The electronics in a spraying drone's nose need a lid against rain, spray and sun, which also carries two antennas with a clear view of the sky. The units themselves are potted or sealed to IP67, and their leads run out to the back over a frame beam. Datum is the middle of the seam with the pan below, in mm: sideways, back, up. The pan's rim is 332 wide at its front, 55 ahead, and 392 wide 2 back; the pan's sides end about 40 back. In the middle of its front the rim has a pocket 14 wide and 0.6 deep. Behind the pan's sides stand the hinges of two folding arms, up to 57 up.

M4 screws hold the lid on posts at (±85, -34, 55) and on a frame beam at (±67, 75, 47). The antennas have M8 studs and stand at (±160, 104). Between them lies the overhanging head of a battery, 258 wide, its front 103 back and its underside 56 up. It is lifted out upward at every swap, so nothing may cover it. 600 a year.

The lid is a large, thin shell in full sun, so I choose ASA, which keeps its colour and toughness outdoors. Thermoforming would be cheaper to tool, but the rear screws sit about 48 mm below the arched roof. Sheet drawn that deep into a narrow well would have almost no wall left. So it is injection-moulded with 2.5 mm walls and flared wells that end in flat seats on posts and beam.

The middle is a hump, 98 mm high, that stops 98 mm back. A lip at its foot reaches 2.5 mm further, to 2.5 mm short of the battery's head. The shoulders lie at 61 mm and run on past it as flat wings with 8.2 mm holes for the antennas. Between the wings a gap 272 mm wide leaves the head free to lift out.

Behind the pan the side walls are cut away, along an edge that leans 3.5° so that the mould's halves shut without scraping. This makes room for the hinges, which the wings clear by 1.3 mm. Just ahead of that edge two cross walls close the shoulders. They are 1.2 mm thick at the rim and up to 3 mm at the hump's roof, which may show a sink line there. Between them the lid stays open to the back for the leads, so it sheds rain and spray but doesn't seal. Inside corners have half the wall as radius, and 0.6 mm round the screw seats. The gate is under the front rim, where the pan's pocket clears what is left of it.

The part in CadQuery (millimetres):

```python
"""Nose cover."""

import math
import cadquery as cq


def tan(degrees):
    return math.tan(math.radians(degrees))


ARM_Z = 578
BEAM_H = 70
CROSS_Y = 315
FRAME_TOP = ARM_Z + BEAM_H / 2
COVER_SCREW_X = 67
NOSE_AT = (0, -390, 566)
NOSE_WALL = 2.5
NOSE_FRONT = -55
NOSE_BACK = 40
NOSE_TOP = 61
HUMP_BACK = 98
PAN_FLOOR = -29.5
NOSE_PLAN = [(166, NOSE_FRONT), (196, 2), (199, 122)]
POST_AT = (85, -34)
POST_H = 80
ANTENNA_AT = (160, 104)
TRAY_T = 2
TRAY_Z = PAN_FLOOR + NOSE_WALL
SHUT_OFF = 3.5  # the lean of notches and open edges, where the mould's halves shut on each other
ROOT_R = 0.6  # at the roots of ribs and round the seats of screws; where walls meet, the radius is half the wall
CLEAR = {3: 3.4, 4: 4.5, 5: 5.5, 6: 6.6, 8: 9}
UP = (0, 0, 1)


def box_points(u0, u1, v0, v1):
    return [(u0, v0), (u1, v0), (u1, v1), (u0, v1)]


def block(x0, x1, y0, y1, z0, z1):
    return cq.Workplane("XY", origin=(x0, y0, z0)).box(x1 - x0, y1 - y0, z1 - z0, centered=False)


def peg(d, x, y, z0, z1, draft=1):
    """A boss or core pin that is d across at z0 and widens toward z1."""
    height = z1 - z0
    return cq.Solid.makeCone(d / 2, d / 2 + height * tan(draft), height, cq.Vector(x, y, z0), cq.Vector(*UP))


def both_sides(half):
    """A closed outline from its half on +x."""
    return half + [(-x, y) for x, y in reversed(half)]


def grown(points, by):
    """A polygon with all its sides moved outward."""
    corners = [cq.Vector(*p) for p in points]
    sense = math.copysign(1, sum(a.cross(b).z for a, b in zip(corners, corners[1:] + corners[:1])))
    normals = [(b - a).normalized().cross(cq.Vector(0, 0, sense)) for a, b in zip(corners, corners[1:] + corners[:1])]
    return [(p + (m + n) * (by / (1 + m.dot(n)))).toTuple()[:2] for p, m, n in zip(corners, normals[-1:] + normals, normals)]


def faceted(plan, levels, grow=0):
    """A body with flat facets: its plan, grown by some amount at each level (z, amount). grow moves its sides and keeps the levels."""
    rings = [[cq.Vector(x, y, z) for x, y in grown(plan, by + grow)] for z, by in levels]
    sides = [[low[k - 1], low[k], high[k], high[k - 1]] for low, high in zip(rings, rings[1:]) for k in range(len(plan))]
    faces = [cq.Face.makeFromWires(cq.Wire.makePolygon(p, close=True)) for p in (rings[0], rings[-1], *sides)]
    return cq.Solid.makeSolid(cq.Shell.makeShell(faces))


def rib(start, end, tip, z_tip, z_root, draft=2):
    """A drafted rib between two points of the plan."""
    a, b = cq.Vector(*start), cq.Vector(*end)
    side = (b - a).normalized().cross(cq.Vector(*UP)) * (tip / 2)
    plan = [p.toTuple()[:2] for p in (a - side, b - side, b + side, a + side)]
    return faceted(plan, [(z_tip, 0), (z_root, abs(z_root - z_tip) * tan(draft))])


def three_views(plan, levels, side, front, edge=4, grow=0, crown=None):
    """A convex body from its plan, side and front view, with edges rounded by edge. crown (y, z, radius) arches its top."""
    reach = 400
    core = (
        cq.Workplane(obj=faceted(plan, levels, -edge))
        .intersect(cq.Workplane("YZ", origin=(-reach, 0, 0)).polyline(grown(side, -edge)).close().extrude(2 * reach))
        .intersect(cq.Workplane("XZ", origin=(0, reach, 0)).polyline(grown(front, -edge)).close().extrude(2 * reach))
    )
    if crown:
        y, z, radius = crown
        core = core.intersect(cq.Workplane("YZ", origin=(-reach, y, z)).circle(radius - edge).extrude(2 * reach))
    # the outer skin of the shell, filled
    shells = core.solids().val().shell([], edge + grow).Shells()
    return cq.Workplane(obj=cq.Solid.makeSolid(max(shells, key=lambda shell: shell.Area())))


def creases(body, least=2):
    """The edges at which two faces meet at an angle, each with the normals of both."""
    meetings = {}
    for face in body.faces().vals():
        for edge in face.Edges():
            if edge.Length() > 1e-4:
                meetings.setdefault(edge.hashCode(), (edge, []))[1].append(face.normalAt(edge.positionAt(0.5)))
    return [(edge, pair) for edge, pair in meetings.values() if len(pair) == 2 and math.degrees(pair[0].getAngle(pair[1])) > least]


def inside_corners(body, least=35):
    """The creases that are hollow."""
    solid = body.solids().val()
    return [edge for edge, (a, b) in creases(body, least) if solid.isInside(edge.positionAt(0.5) + (a - b).normalized() * 0.05)]


def cover_skin(inset):
    """The flat shoulders and the arched hump between them."""
    shoulders = three_views(
        both_sides(NOSE_PLAN), [(-30, 0.8), (90, -2.4)],
        box_points(-80, 140, -20, NOSE_TOP), box_points(-220, 220, -25, 80), grow=-inset,
    )
    hump = three_views(
        both_sides([(112, NOSE_FRONT + 4), (146, 40), (146, HUMP_BACK)]), [(20, 1.5), (120, -2.5)],
        box_points(-80, 140, 30, 110), both_sides([(150, 25), (150, 52), (116, 108)]), grow=-inset, crown=(95, -232, 330),
    )
    skin = shoulders.union(hump)
    return skin.newObject([edge for edge, _ in creases(skin)]).fillet(NOSE_WALL / 2 + inset)


COVER_SCREWS = [*((x, POST_AT[1], TRAY_Z + TRAY_T + POST_H) for x in (-POST_AT[0], POST_AT[0])),
                *((x, -CROSS_Y - NOSE_AT[1], FRAME_TOP - NOSE_AT[2]) for x in (-COVER_SCREW_X, COVER_SCREW_X))]


def cover_wells(grow=0):
    """Screw wells, small at the front and flared at the back, and the finger recess between the rear ones."""
    wells = [peg(10 + 2 * grow, x, y, z + NOSE_WALL - grow, 105, 2 if y < 0 else 11) for x, y, z in COVER_SCREWS]
    return [*wells, faceted(box_points(-24, 24, 52, 64), [(91 - grow, 0), (105, 3)], grow)]


def cover_open_back():
    """The shoulders run on as flat wings over the hinges."""
    ceiling = NOSE_TOP - NOSE_WALL - 0.2
    room = (
        cq.Workplane("YZ", origin=(-250, 0, 0))
        .polyline([(NOSE_BACK + 0.5, -1), (170, -1), (170, ceiling), (NOSE_BACK + 0.5 + (ceiling + 1) * tan(SHUT_OFF), ceiling)])
        .close()
        .extrude(500)
        .edges("|X").edges(">Z").edges("<Y")
        .fillet(NOSE_WALL / 2)
    )
    return room.cut(cq.Compound.makeCompound(cover_wells(NOSE_WALL + 0.1)[2:4]))


walls = [rib((side * 100, NOSE_BACK - 1.2), (side * 200, NOSE_BACK - 1.2), 1.2, -1, 105, 0.55) for side in (-1, 1)]
cavity = cover_skin(NOSE_WALL).cut(cq.Compound.makeCompound([*cover_wells(NOSE_WALL), *walls]))

cover = cover_skin(0).cut(cavity).cut(block(-220, 220, -80, 140, -30, 0))
cover = cover.newObject(inside_corners(cover)).fillet(NOSE_WALL / 2)
cover = cover.cut(cq.Compound.makeCompound(cover_wells()))
cover = cover.newObject(inside_corners(cover)).fillet(ROOT_R)
cover = cover.cut(cover_open_back())
cover = cover.cut(block(-136, 136, HUMP_BACK + 2.5, 140, 40, 70).edges("|Z").fillet(2))  # the battery's head lies between the wings
cover = cover.cut(cq.Workplane("XY").pushPoints([p[:2] for p in COVER_SCREWS]).circle(CLEAR[4] / 2).extrude(120))
cover = cover.cut(cq.Workplane("XY").pushPoints([(side * ANTENNA_AT[0], ANTENNA_AT[1]) for side in (-1, 1)]).circle(4.1).extrude(120))

result = cover
```
